The back of the steriliser's cabinet needs a removable cover. Service staff take it off to reach pump and valves; users only reach through it to pull the safety valve's test ring.

Positions are seen from behind, x from the cabinet's centre line and z from the floor. The opening is 590 mm wide, from z 225 to 715. The cabinet is 640 wide and its top is at z 735. Screw heads and fittings on the tray below reach up to z 212. Pilot holes for 4.2 mm tapping screws are at x ±307, z 254, 474 and 694. The test ring hangs at x −78, z 660, 30 mm inside; a gloved hand must get to it. The cabinet holds 220 V electrics, so the cover must be earthed: a lead with a 6.3 mm push-on terminal reaches its inner face at x 265, z 655.

Warm air must leave without a fan, and splashes must not get in through the vents. We make 600 a year.

This is a flat cover, so I punch it from 1.2 mm DC01 sheet and powder-coat it. At 630 × 518 mm it laps the opening by 20 mm at the sides, 18 at the top and 10 at the bottom, and stays 3 mm above the screw heads on the tray.

Six 4.8 mm holes match the pilot holes. A 110 mm round window, centred at x −78 and z 655, lets a hand reach the ring; its top edge stays 5 mm below the opening's.

For air I form eighteen louvres in two columns of nine, 34 mm apart, each 80 × 12 mm and standing out 5 mm. One standard louvre tool makes them all. They open downward, so splashes run off the hoods, and each leaves a slot about 3.8 mm high. The columns end below the window, so no louvre weakens its edge. The raised hoods also stiffen the thin sheet.

For the earth lead, a bought 6.3 mm tab is spot-welded to the inner face at x 265, z 655 before painting, and masked so that it stays bare. The program leaves it out.

CAD program (build123d, mm):

```python
"""Rear panel, seen from behind. The origin is at the middle of its inner face, 474 above the floor; y points up and z outward."""

from math import cos, radians, sin, tan
from build123d import *

SKIN = 1.2
CLEAR = 4.8
BACK, BACK_Z = (630, 518), 474
BACK_HOLES = [(x, z) for x in (-307, 307) for z in (-220, 0, 220)]
LOUVRE, LOUVRE_PITCH, LOUVRE_GRID = (80, 12, 5), (240, 34), (2, 12)
WINDOW_D, WINDOW_Z = 110, 655  # a hand reaches the safety valve's test ring through the rear panel
AXIS = (78, -15)
RELIEF_ANGLE = 90
RELIEF_R = 265


def around(r, angle, about=(0, 0)):
    return about[0] + r * cos(radians(angle)), about[1] + r * sin(radians(angle))


RELIEF_AT = around(RELIEF_R, RELIEF_ANGLE, AXIS)
UP = (Align.CENTER, Align.CENTER, Align.MIN)


def path(points, close=False):
    """Straight lines through (x, y), rounded where a point has a radius as its third number."""
    edges, ends = [], [Vector(*p[:2]) for p in points]
    for i, p in enumerate(points):
        if len(p) == 2:
            edges.append([ends[i]])
            continue
        a, b = ((ends[k % len(ends)] - ends[i]).normalized() for k in (i - 1, i + 1))
        half = radians(a.get_angle(b)) / 2
        edges.append([ends[i] + a * p[2] / tan(half), ends[i] + (a + b).normalized() * p[2] * (1 / sin(half) - 1), ends[i] + b * p[2] / tan(half)])
    lines = [Edge.make_line(a[-1], b[0]) for a, b in zip(edges, edges[1:] + edges[:close])]
    return Wire(lines + [Edge.make_three_point_arc(*e) for e in edges if len(e) == 3])


def shape(points):
    return Face(path(points, True))


def drill(d, depth, places, way=(0, 0, -1), point=False):
    """Holes from each place along the way; a blind one ends in the drill's point."""
    hole = Solid.revolve(Plane.XZ * shape([(0, 0), (d / 2, 0), (d / 2, depth), (0, depth + point * d / 2 / tan(radians(59)))]), 360, Axis.Z)
    add([Plane(at, z_dir=way).location * hole for at in places], mode=Mode.SUBTRACT)


LOUVRES = [(p.position.X, p.position.Y) for p in GridLocations(*LOUVRE_PITCH, *LOUVRE_GRID).local_locations]
BACK_OPENINGS = {CLEAR: BACK_HOLES, WINDOW_D: [(-RELIEF_AT[0], WINDOW_Z - BACK_Z)]}
BACK_LOUVRES = [(x, z) for x, z in LOUVRES if z < WINDOW_Z - BACK_Z - WINDOW_D / 2 - LOUVRE[1]]
size = BACK
openings = BACK_OPENINGS
louvres = BACK_LOUVRES

l, w, h = LOUVRE
hood = Solid.make_wedge(l, h, w, h, 0, l - h, 0, Plane((-l / 2, -w / 2, 0), x_dir=(1, 0, 0), z_dir=(0, 1, 0))).mirror(Plane.XY)
with BuildPart() as panel:
    Box(*size, SKIN, align=UP)
    add([Pos(x, y, SKIN) * hood for x, y in louvres])
    add([Pos(x, y, 0) * hood for x, y in louvres], mode=Mode.SUBTRACT)
    for d, places in openings.items():
        drill(d, SKIN, [(*p, SKIN) for p in places])

result = panel.part
```
